This tube holds the sliding seat post of an indoor exercise cycle and passes the rider's load to the frame. It leans back 18 degrees. Distances run down its axis from the centre of its top end.

- Seat post: flat oval, 70 x 30 mm. At its lowest it hangs 330 mm down.
- Plastic liner round the post: 75.5 x 35.5 mm outside, 110 mm long, with an 80 x 40 mm flange resting on the tube's top. Its two barbs, front and rear, are 5 mm wide, with upper edges 29.8 mm down. They must catch.
- Locking knob: a 16 mm barrel enters from the front, 40 mm down, through a welded boss 28 mm across.
- Frame stay: flat oval, 80 x 40 mm, welded to the front edge. Its axis arrives 167 mm down, at 42 degrees to the tube.
- Load: 1,500 N downward, 140 mm behind the top centre.
- Indoors, with sweat. 4,000 a year.

The liner's flange and body point to a stock flat oval, 80 x 40 x 2, which leaves 0.25 mm round the liner. I use S235 because it welds readily to the stay and boss.

The worst bending is just below the liner: 1,500 N x 0.174 m = 261 N m. Over 6,890 mm³ that is 38 MPa, so the wall has ample strength.

The top is sawn square for the flange. The foot is cut level in the leaning position, 232 mm down the axis, which leaves about 20 mm of tube below the stay's weld at the front. It stays open, because the lowered post comes out through it.

Two holes are drilled in a jig. The front one is 22 mm, 40 mm down; it passes the knob's barrel and also catches the front barb. The rear one is 12 mm and sits 35 mm down, so both holes have their upper edge at 29 mm and the barbs snap in together. Powder coat keeps sweat off.

The model, in FreeCAD:

```python
"""Seat tube."""

from math import cos, radians, tan

import FreeCAD as App
import Part
from FreeCAD import Vector

MID = (80, 40, 2)
LEAN = 18
SEAT_TOP = 614
SEAT_FOOT = 393
KNOB_DROP = 40
BARB_FRONT = 22
BARB_REAR = 12

depth, width, wall = MID
foot = (SEAT_FOOT - SEAT_TOP) / cos(radians(LEAN))
rise = depth * tan(radians(LEAN))


def slot(length, breadth):
    r = breadth / 2
    x = length / 2 - r
    return Part.Face(Part.Wire([
        Part.LineSegment(Vector(-x, -r, 0), Vector(x, -r, 0)).toShape(),
        Part.Arc(Vector(x, -r, 0), Vector(x + r, 0, 0), Vector(x, r, 0)).toShape(),
        Part.LineSegment(Vector(x, r, 0), Vector(-x, r, 0)).toShape(),
        Part.Arc(Vector(-x, r, 0), Vector(-x - r, 0, 0), Vector(-x, -r, 0)).toShape(),
    ]))


length = Vector(0, 0, foot - depth)
outside = slot(depth, width).extrude(length)
inside = slot(depth - 2 * wall, width - 2 * wall).extrude(length)
tube = outside.cut(inside)

# The mitre at the foot is level when the tube leans in the frame
mitre = Part.Face(Part.makePolygon([
    Vector(-depth, -width, foot + rise),
    Vector(depth, -width, foot - rise),
    Vector(depth, -width, foot - 2 * depth),
    Vector(-depth, -width, foot - 2 * depth),
    Vector(-depth, -width, foot + rise),
])).extrude(Vector(0, 2 * width, 0))

front_hole = Part.makeCylinder(
    BARB_FRONT / 2, 10, Vector(depth / 2, 0, -KNOB_DROP), Vector(-1, 0, 0)
)
rear_hole = Part.makeCylinder(
    BARB_REAR / 2,
    5,
    Vector(-depth / 2, 0, (BARB_FRONT - BARB_REAR) / 2 - KNOB_DROP),
    Vector(1, 0, 0),
)

result = tube.cut(mitre).cut(front_hole).cut(rear_hole)
Part.show(result)
```
